The battery of a mobile robot is slid out to the rear for exchange. Two of these parts, one each side, carry it in use and guide it out. Datum: the battery's centre, x forward, z = 0 on the steel deck.

- Battery: 195 long, 165 wide, 8.2 kg, with a flat plastic underside.
- The parts lie along y = ±50. The deck is 6 mm thick and has M4 threads there at x = −190 and x = 60.
- Screw heads and a stop's foot stand up to 6 mm above the deck in the battery's way.
- Between the two parts, battery stops take up y = −35 to 35. One 10 mm screw head sits at (−245, 36).
- The deck's rear edge is at x = −256.
- One person pulls the battery by hand, without grease.
- Dry, dusty hall.
- 40 pieces a year.

Sliding without grease on a dusty deck suggests acetal. At a friction of about 0.25, the 80 N battery needs a pull of some 20 N.

Each skid is a plain bar, 20 wide and 10 high, sawn to length. The height carries the battery 4 mm over the tallest screw head. The width leaves 5 mm to the stops.

It runs from x = −235 to 90, 325 mm in all. The battery is thus supported almost to the deck's edge, and the bar ends 5 mm short of the screw head at the rear.

Two countersunk M4 holes meet the deck's threads. The heads have to lie flush, since the battery passes over them. A 16 mm screw then uses the deck's full 6 mm.

The model, in FreeCAD:

```python
"""Battery skid. The battery stands on two of these, and slides out on them to the deck's edge. Here y = 0 is the skid's own middle; x and z are the brief's."""

import FreeCAD as App
import Part
from FreeCAD import Vector

CLEAR = {3: 3.4, 4: 4.5, 5: 5.5, 6: 6.6, 8: 9}  # clearance holes, ISO 273 medium
SUNK_HEAD = 2.24  # ISO 10642: the head, in diameters
SKID_W = 20
SKID_T = 10
SKID_ENDS = (-235, 90)
SKID_SCREW_XS = (-190, 60)

skid = Part.makeBox(SKID_ENDS[1] - SKID_ENDS[0], SKID_W, SKID_T, Vector(SKID_ENDS[0], -SKID_W / 2, 0))

head_r = SUNK_HEAD * 4 / 2
for x in SKID_SCREW_XS:
    skid = skid.cut(Part.makeCylinder(CLEAR[4] / 2, SKID_T + 2, Vector(x, 0, -1)))
    # 90 degree countersink: as deep as its radius
    skid = skid.cut(Part.makeCone(0, head_r, head_r, Vector(x, 0, SKID_T - head_r)))

result = skid
Part.show(result)
```
